Please design the tie that closes the bottom of our test machine's frame beside the operator's knees. It bridges 120 mm from a corner post to the folded sheet of the knee recess.

Take the post's face and the tie's centre line as datum. At the post, a bracket made for 40-series slotted profile holds it with M6 screws 20 mm from the face, 20 above and 20 below the line. At the far end, the 1.5 mm recess sheet has two 9 mm holes, also 20 above and below, for M8 × 16 screws. The floor pan hangs underneath from one M6 screw, 80 mm from the post and at mid-width.

The tie carries under 50 N of pan and the odd knock from a foot. The place is dry. We need 20 a year.

The bracket and floor pan both want M6 nuts in slots, so a piece of 40 × 80 mm slotted profile in 6063 does the job with almost no machining. Its side slots lie 20 mm above and below the centre line, where the bracket's screws are. The slot underneath takes the pan's screw anywhere along the length.

The profile's two cores also lie 20 mm above and below the line. They are 6.8 mm across, which is the tapping size for M8, so the recess end needs only a tap and no drilling. Threads 20 mm deep take the 14.5 mm of screw that passes the sheet. The post end stays plain, because the bracket holds it from the side.

The piece is sawn square to 120 mm and anodised. The load of under 50 N is small for this section; the slots and cores decide its size.

CAD program (CadQuery, mm):

```python
"""Short rail. It runs along z, from the post's face at z = -60 to the recess sheet at z = 60; y is up from the centre line."""

import math
import cadquery as cq


def grid(xs, ys):
    return [(x, y) for x in xs for y in ys]


def both(size):
    return (-size, size)


TAP_DRILL = {3: 2.5, 4: 3.3, 5: 4.2, 6: 5, 8: 6.8, 10: 8.5}
TABLE = 960
CELL = 40  # 40-series profile, slot 8
POST, RAIL_H = 2 * CELL, 2 * CELL
SLOT_LIP, CORE = 4.5, TAP_DRILL[8]
SLOT_HALF = [(4.1, 0), (4.1, -SLOT_LIP), (10, -SLOT_LIP), (10, -7.3), (5, -12.3)]
POST_TAP = 20
RAIL_ROOM_QUARTER = [(17, 7), (11.5, 7), (5.5, 13)]
OPENING = TABLE - 2 * POST
KNEE_Y = 280
SHORT_L = OPENING / 2 - KNEE_Y


def t_slots(section, mouths):
    """Cuts a slot at each (x, y, angle); at angle 0 it opens toward +y."""
    outline = [*[(-x, y) for x, y in SLOT_HALF], *SLOT_HALF[::-1]]
    places = [cq.Location(cq.Vector(x, y, 0), cq.Vector(0, 0, 1), angle) for x, y, angle in mouths]
    return section.push(places).polygon([*outline, outline[0]], mode="s").reset()


def rail_section():
    section = cq.Sketch().rect(CELL, RAIL_H)
    section = t_slots(
        section,
        [(0, CELL, 0), (0, -CELL, 180), *[(x, y, -math.copysign(90, x)) for x, y in grid(both(CELL / 2), both(CELL / 2))]],
    )
    upper = [*RAIL_ROOM_QUARTER, *[(-x, y) for x, y in RAIL_ROOM_QUARTER[::-1]]]
    room = [*upper, *[(-x, -y) for x, y in upper]]
    return (
        section
        .push(grid([0], both(CELL / 2))).circle(CORE / 2, mode="s").reset()
        .polygon([*room, room[0]], mode="s")
        .push(grid(both(15), both(35))).rect(5, 5, mode="s").reset()
    )


def make_short_rail():
    return (
        cq.Workplane("XY", origin=(0, 0, -SHORT_L / 2))
        .placeSketch(rail_section())
        .extrude(SHORT_L)
        .faces(">Z")
        .workplane(origin=(0, 0, SHORT_L / 2))
        .pushPoints(grid([0], both(CELL / 2)))
        .hole(8, POST_TAP)
    )


result = make_short_rail()
```
